Four long screws hold a motor's three aluminium housing pieces together. Measure forwards from the face under the head.

- Rear piece: 7 mm thick, hole 4.5 mm.
- Middle piece: 138 mm long, hole 4.8 mm.
- Front piece: starts at 145. Blind M4 thread in cast aluminium, 6.1 mm deep, in a hole 7.2 mm deep. It strips at about 6 kN.
- The head lies in a hollow with room for 7.2 mm across; a straight key reaches it from the rear.
- Clamping force: 2 kN each when tightened. The motor then warms by up to 80 K.
- The screws lie outside the motor's seals, in coolant splash.
- 40,000 a year.

The grip is 145 mm and the thread is 6.1 mm deep, so I make the screw 150 mm long. It enters by 5 mm and leaves 1.1 mm before the end of the full thread.

Heat sets the real load. Aluminium outgrows steel by 11 × 10⁻⁶ × 80 K, which adds 1.8 to 1.9 kN to a 3.55 mm shank. That makes up to 3.9 kN, still well below the 6 kN at which the aluminium strips. A thicker shank would be stiffer and add more.

That shank is simply the wire's own size. The head is upset from 3.55 mm wire, and a 15 mm thread is rolled up from it to M4, so no metal is cut away over 150 mm. The cap head is 7 mm across and 4 mm high, with a 3 mm hexagon socket for the straight key. A 0.5 mm point helps it find the distant thread.

The steel is 23MnB4, hardened to class 10.9, then zinc plated black against coolant and baked.

The part in build123d (millimetres):

```python
"""Tie screw; z = 0 is the face under its head, and forwards is -z.
Class 10.9, tightened to 2 kN: 3.9 kN when hot, against over 6 kN that strip the front piece's thread at its shortest engagement.
Longer than the stock sizes: its shank stays at the wire's size, and the thread is rolled up from it. Its point clears the tap's lead."""

from build123d import *

TIE_L, TIE_THREAD, TIE_WIRE, CAP_HEAD, CAP_H, CAP_KEY, CAP_SOCKET = 150, 15, 3.55, 7, 4, 3, 2.2  # M4, with the head of ISO 4762
TIE_POINT = 0.5


def outline(points, plane=Plane.XY):
    """A closed sketch through (u, v) or (u, v, corner radius)."""
    with BuildSketch(plane) as sketch:
        corners = [p[:2] for p in points]
        turn = sum(a[0] * b[1] - b[0] * a[1] for a, b in zip(corners, corners[1:] + corners[:1]))
        Polygon(*(corners if turn > 0 else corners[::-1]), align=None)
        for u, v, radius in (p for p in points if len(p) == 3):
            fillet(sketch.vertices().sort_by_distance((u, v, 0))[0], radius)
    return sketch.sketch


def section(points):
    return outline(points, Plane.XZ)


def cap_screw(body, high, key):
    with BuildPart() as screw:
        revolve(section([(0, high), (CAP_HEAD / 2 - 0.35, high), (CAP_HEAD / 2, high - 0.4), (CAP_HEAD / 2, 0), *body]), Axis.Z)
        with BuildSketch(Plane.XY.offset(high)):
            RegularPolygon(key / 2, 6, major_radius=False)
        extrude(amount=-CAP_SOCKET, mode=Mode.SUBTRACT)
    return screw.part


wire, run_out = TIE_WIRE / 2, TIE_THREAD - TIE_L

result = cap_screw([(wire, 0, 0.2), (wire, run_out), (2, run_out), (2, TIE_POINT - TIE_L), (2 - TIE_POINT, -TIE_L), (0, -TIE_L)], CAP_H, CAP_KEY)
```
